- Rear corner post of a tractor's cab. It also forms the rounded rear shoulder of the roof.
- Datum: the deck under the post; heights up from it, distances forward from the post's upright axis.
- Below: a welded foot plate, top face at 15.9 mm.
- In front: a round roof rail, 76.2 × 3.175 mm tube, axis at 1,238 mm, ending 360 mm forward.
- Outside: roof skin that lies on the tube and turns the shoulder with an inside radius of 238 mm.
- Load: a quarter of the 250 kg cab, jolted sideways or fore and aft at 1 g.
- Painted with the cab, outdoors; 80 a year.

Post and shoulder could be two tubes with a mitre, but the skin has to lie on a smooth curve there. One bent tube gives it and leaves a single square butt joint to the roof rail. I use the rail's own size, 76.2 × 3.175 mm, so the walls meet.

The skin's inside radius of 238 mm less half the tube gives a bend of 200 mm on the axis. The outer wall stretches by 38 / 200 = 19 % there, so the tube is bent on a mandrel to keep it round. The bend leaves 160 mm straight towards the rail and 1,022 mm down to the foot, enough for the bender to grip.

As a cantilever, the post carries 613 N × 1,222 mm over 12,800 mm³, or 59 MPa. S235 is ample. Both sides use the same piece.

The part in CadQuery (millimetres):

```python
"""Rear pillar. Its origin is on the tube's axis at the roof rail's end, 1,238 mm above the deck and 360 mm ahead of the post's axis; x points aft, z up."""

import cadquery as cq

THICK = 15.88
DECK = 537
RAIL_Z = 1775
REAR_X = 1715
SHOULDER_R = 200
TUBE, TUBE_WALL, RAIL_END = 76.2, 3.175, 1355
FOOT = THICK


def elbow(d, wall, reach, drop, radius):
    """Round stock that runs along x from the origin, and then down."""
    path = (
        cq.Workplane("XZ")
        .moveTo(0, 0)
        .lineTo(reach - radius, 0)
        .tangentArcPoint((reach, -radius), relative=False)
        .lineTo(reach, -drop)
    )
    profile = cq.Workplane("YZ").circle(d / 2)
    if wall:
        profile = profile.circle(d / 2 - wall)
    return profile.sweep(path)


REAR_PILLAR = (TUBE, TUBE_WALL, REAR_X - RAIL_END, RAIL_Z - DECK - FOOT, SHOULDER_R)

result = elbow(*REAR_PILLAR)
```
